Please design the floor of the electrical box on our glass lifter's mast. The box shell is folded from 3 mm sheet and stands open at top and bottom.

Datum: the inside rear corner next to the mast. From there the inside measures 144 mm outward and 294 mm forward, and the shell's bends have a 3 mm inside radius. On the outer side the shell ends in two lips, 3 mm thick, with 252 mm open between them. A cover with a foam gasket closes that side, and the gasket needs a continuous edge flush with the lips' outer face.

All leads and tubes enter from below in one bundle, 55 mm wide and 106 mm long fore and aft. Its middle is 89 mm outward and 207 mm forward. They must not chafe. The machine works outdoors; 120 a year.

The floor closes the shell, gives the gasket its lower edge and lets the leads in. It is 3 mm DC01, laser cut flat, the same sheet as the shell, so the two weld evenly. Bare DC01 rusts outdoors, so the box is painted once it is welded.

The main plate is 143.5 x 293 mm, for the 144 x 294 mm inside. Its corners are rounded to 3.5 mm, a little more than the shell's bends, so that it seats against the lips. A tongue 3 mm deep runs out between the lips with 0.5 mm at each end. It brings the edge flush for the gasket.

A folded shell can come out 0.5 mm small. A plate of the full 144 x 294 mm then does not go in, nor does a tongue with only 0.1 mm at each end. So the plate's mast, rear and front edges each stand 0.5 mm off the walls, as the tongue's ends do off the lips. The welds close these gaps.

The opening is 70 x 120 mm with 15 mm corners, centred on the bundle. A rubber edge grommet takes 2 mm a side and leaves 66 x 116 mm, so the leads pass with about 5 mm to spare all round. Between the opening and the plate's outer edge 20 mm of steel remains, before the tongue.

The model, in FreeCAD:

```python
"""Control box floor. The brief's datum lies at x = 61, y = 123; x runs outward, y forward, and z = 0 is the underside."""

import FreeCAD as App
import Part
from FreeCAD import Vector

CORE_HALF, SPINE_T = 50, 8
SPINE = CORE_HALF + SPINE_T
SEAM = 0.5  # play in the folded shell, closed by the welds
BOX_REAR = 120
BOX_FRONT = 420
BOX_T = 3
BOX_LIP = 24
CONTROL_DEPTH = 150
CONTROL_HATCH = (150, 330)
HATCH = (70, 120)


def block(x, y, z, r=0):
    """A box between three pairs of coordinates, its upright edges rounded."""
    box = Part.makeBox(x[1] - x[0], y[1] - y[0], z[1] - z[0], Vector(x[0], y[0], z[0]))
    if r:
        upright = [e for e in box.Edges if abs(e.Vertexes[0].Z - e.Vertexes[1].Z) > 1e-6]
        box = box.makeFillet(r, upright)
    return box


def box_end(depth, hatch=None):
    """Welded in between the shell's walls; its tongue runs out between the lips to meet the cover."""
    p = block((SPINE + BOX_T + SEAM, SPINE + depth - BOX_T), (BOX_REAR + BOX_T + SEAM, BOX_FRONT - BOX_T - SEAM), (0, BOX_T), BOX_T + 0.5)
    tongue = block((SPINE + depth - BOX_T, SPINE + depth), (BOX_REAR + BOX_LIP + SEAM, BOX_FRONT - BOX_LIP - SEAM), (0, BOX_T))
    p = p.fuse(tongue).removeSplitter()
    if hatch:
        x, y = hatch
        w, h = HATCH
        p = p.cut(block((x - w / 2, x + w / 2), (y - h / 2, y + h / 2), (0, BOX_T), 15))
    return p


result = box_end(CONTROL_DEPTH, CONTROL_HATCH)
Part.show(result)
```
